- Job: line the hollow centre of a palletizing robot's base joint. Cables pass inside; the reducer's grease stays outside.
- Datum: the floor of a Ø124 recess, 7 deep, in the fixed base. A Ø104 hole goes on down from it.
- The reducer's fixed output covers the recess from 8 above the datum. Its bore is Ø114 from 8 to 54, and grease must not get down past it.
- From 59 to 252 a hub with a Ø114 bore spins round the sleeve.
- A 110 x 130 x 8 lip seal in the turntable runs on the sleeve from 257 to 265, at up to 105°/s.
- Inside, a plastic liner of Ø100 is glued in.
- The sleeve must neither turn nor lift.
- 150 a year.

The sleeve is a grease wall and a seal track, and it carries almost no load. S355 tube, turned outside and bored from both ends, wastes far less than bar.

A Ø124.1 collar presses into the recess. It is 7.5 thick, so the reducer closes over it with 0.5 to spare and the sleeve cannot lift.

Above it, Ø113.8 fits the reducer's bore. A groove of Ø109.2, 4 wide, takes a 3 mm O-ring, squeezed to 2.4 in the Ø114 bore. Nothing moves there, so a plain ring is enough.

The rest is Ø110, which is the seal's size and leaves 2 mm to the spinning hub. At 105°/s the surface passes the lip at 0.1 m/s. Slow as that is, a plain turned finish won't do: its ridges wear the lip, and their spiral carries grease past it. From 255 to 267 the track is plunge-ground to Ra 0.2 to 0.8 µm. The sleeve is 274 long and ends 9 above the seal, which is pushed on over this end. A 1 mm chamfer is too little to lead the lip on: it takes 2 off the diameter, where a seal of this size wants 5.5, and the lip can catch on the end and fold. So the top end tapers to Ø104.5, at 30° to the axis and so over 4.8 of its length. The taper starts at 269.2, which is 2.2 above the ground track. Between it and the bore's 1 mm chamfer, the end keeps a flat rim 1.15 wide.

The bore is 100.2 for the liner and leaves a 4.9 wall.

The model, in CadQuery:

```python
"""Turn sleeve."""

import cadquery as cq

HARD_PRESS = 0.1
TURN_SEAL = (110, 130, 8)
# (diameter, length) of each step outside, upward from z = 0
OUTSIDE = [(124 + HARD_PRESS, 7.5), (113.8, 8), (109.2, 4), (113.8, 6), (TURN_SEAL[0], 248.5)]  # its collar is caught under the reducer
INSIDE = (100.2, 274)
CHAMFER = 1
# From z = 255 to 267 the outside is plunge-ground to Ra 0.2 to 0.8 um, as the seal's track
SEAL_LEAD = (104.5, 4.8)  # the top end tapers to this diameter over this length, to lead the seal's lip on


def make_turn_sleeve():
    collar, land, groove, shoulder, track = OUTSIDE
    bore, top = INSIDE
    end, length = SEAL_LEAD
    c = CHAMFER
    return (
        cq.Workplane("XZ")
        .moveTo(bore / 2 + c, 0)
        # collar
        .hLineTo(collar[0] / 2 - c)
        .line(c, c)
        .vLine(collar[1] - 2 * c)
        .line(-c, c)
        # groove between its two lands
        .hLineTo(land[0] / 2)
        .vLine(land[1])
        .hLineTo(groove[0] / 2)
        .vLine(groove[1])
        .hLineTo(shoulder[0] / 2)
        .vLine(shoulder[1] - c)
        .line(-c, c)
        # seal's track and lead
        .hLineTo(track[0] / 2)
        .vLineTo(top - length)
        .lineTo(end / 2, top)
        # bore
        .hLineTo(bore / 2 + c)
        .line(-c, -c)
        .vLineTo(c)
        .close()
        .revolve(360, (0, 0), (0, 1))
    )


result = make_turn_sleeve()
```
